An insulating plug hangs from a furnace lid into a retort of 600 mm bore, and this part is the plug's side. Its upper end joins the flat underside of a water-cooled ring at about 60 °C, its lower end a floor disc 580 mm across whose upper face is 168 mm further down, at up to 580 °C; fibre discs of 571 mm fill the inside, which breathes to the room. Outside is ammonia at up to 100 mbar, so it must be gas-tight, and it must pass freely down the bore each time the lid closes; the works builds 30 a year.

One end of this part is at 580 °C and the other is water-cooled, so it should be thin: whatever it conducts is lost to the water. I roll it from 4 mm sheet to 580 mm outside and 168 mm high, with one welded seam. It is 316, for the hot ammonia.

At 4 mm the wall's section is 7240 mm², and it conducts about 20 x 0.00724 x 520 / 0.168 = 450 W. Twice the thickness would double that.

Pressure doesn't call for more. A pressure of 100 mbar from outside gives 0.01 x 290 / 4 = 0.7 MPa round the hoop. Nor does the wall buckle: held round at both ends, and with a modulus of 150 000 MPa when hot, it would take about 0.92 x 150 000 x (4 / 290)^2.5 x 290 / 168 = 5 MPa, some 500 times the 0.01 MPa that it bears.

The outside is flush with the floor disc and leaves a 10 mm gap to the retort. The hot end grows by about 3 mm in radius, so 7 mm would remain even in a cold retort. The 572 mm bore lets the fibre discs slide in with 0.5 mm all round.

CAD program (build123d, mm):

```python
"""Plug wall."""

from build123d import *

LID_RING_Z = 1769
PLUG_R, PLUG_T, PLUG_Z, PLUG_FLOOR_T = 290, 4, 1595, 6
ON_FLOOR = (Align.CENTER, Align.CENTER, Align.MIN)
CUT = Mode.SUBTRACT


def boss(d, z0, z1, at=((0, 0),), mode=Mode.ADD):
    with Locations(*[(x, y, z0) for x, y in at]):
        Cylinder(d / 2, z1 - z0, align=ON_FLOOR, mode=mode)


def bore(d, z0, z1, at=((0, 0),)):
    boss(d, z0, z1, at, CUT)


d = 2 * PLUG_R
hole = 2 * (PLUG_R - PLUG_T)
h = LID_RING_Z - PLUG_Z - PLUG_FLOOR_T

with BuildPart() as part:
    boss(d, 0, h)
    if hole:
        bore(hole, 0, h)

result = part.part
```
